A small contest robot stands on a hollow base made of two plywood skins, and this piece ties the skins together at six places, so six are needed a year. The lower skin is 3 mm thick and has a slot of 20.2 x 4.2 mm for each piece; the upper skin's underside lies 18 mm above the lower skin's top face. Suction under the base pulls the skins apart with 46 N in all, of which one piece may take 8 N. A fan blows air through the gap, so the piece should block little of it, and it must end within 23 mm of the slot's middle.

The piece works in tension between two wooden skins, so it needs glue area more than strength. Laser-cut plywood, 4 mm thick, suits the 4.2 mm slot and glues well to both skins.

The body is 18 mm high, which sets the gap without measuring. It is 44 mm long, 22 mm each side of the slot's middle, and so stays inside the room given. Its top edge offers 44 × 4 = 176 mm² of glue, and 8 N on that is only 0.05 MPa.

A tab 20 mm long reaches 3 mm down and ends flush with the lower skin's underside. It places the rib and keeps it square while the glue sets. Standing on edge, the rib shows the air only a 4 mm face when it lies along the flow.

CAD program (FreeCAD, mm):

```python
"""Rib, drawn lying flat: y points up from the lower skin's top face, x = 0 is the slot's middle, and z is the thickness."""

import FreeCAD as App
import Part
from FreeCAD import Vector

PLY = 3
DECK_PLY = 4
FELT_T = 3
FOAM_T, FRAME_T = 6, 6  # with the felt, the layers of the seal under the lower skin
FRAME_Z = FELT_T + FOAM_T
ROOF_Z = FRAME_Z + FRAME_T
PLENUM_Z = ROOF_Z + PLY
DECK_Z = 40
DECK_UNDER = DECK_Z - DECK_PLY
RIB_L, RIB_TAB = 44, 20

rib = Part.makeBox(RIB_L, DECK_UNDER - PLENUM_Z, DECK_PLY, Vector(-RIB_L / 2, 0, 0))
tab = Part.makeBox(RIB_TAB, 2 * PLY, DECK_PLY, Vector(-RIB_TAB / 2, -PLY, 0))
rib = rib.fuse(tab).removeSplitter()

result = rib
Part.show(result)
```
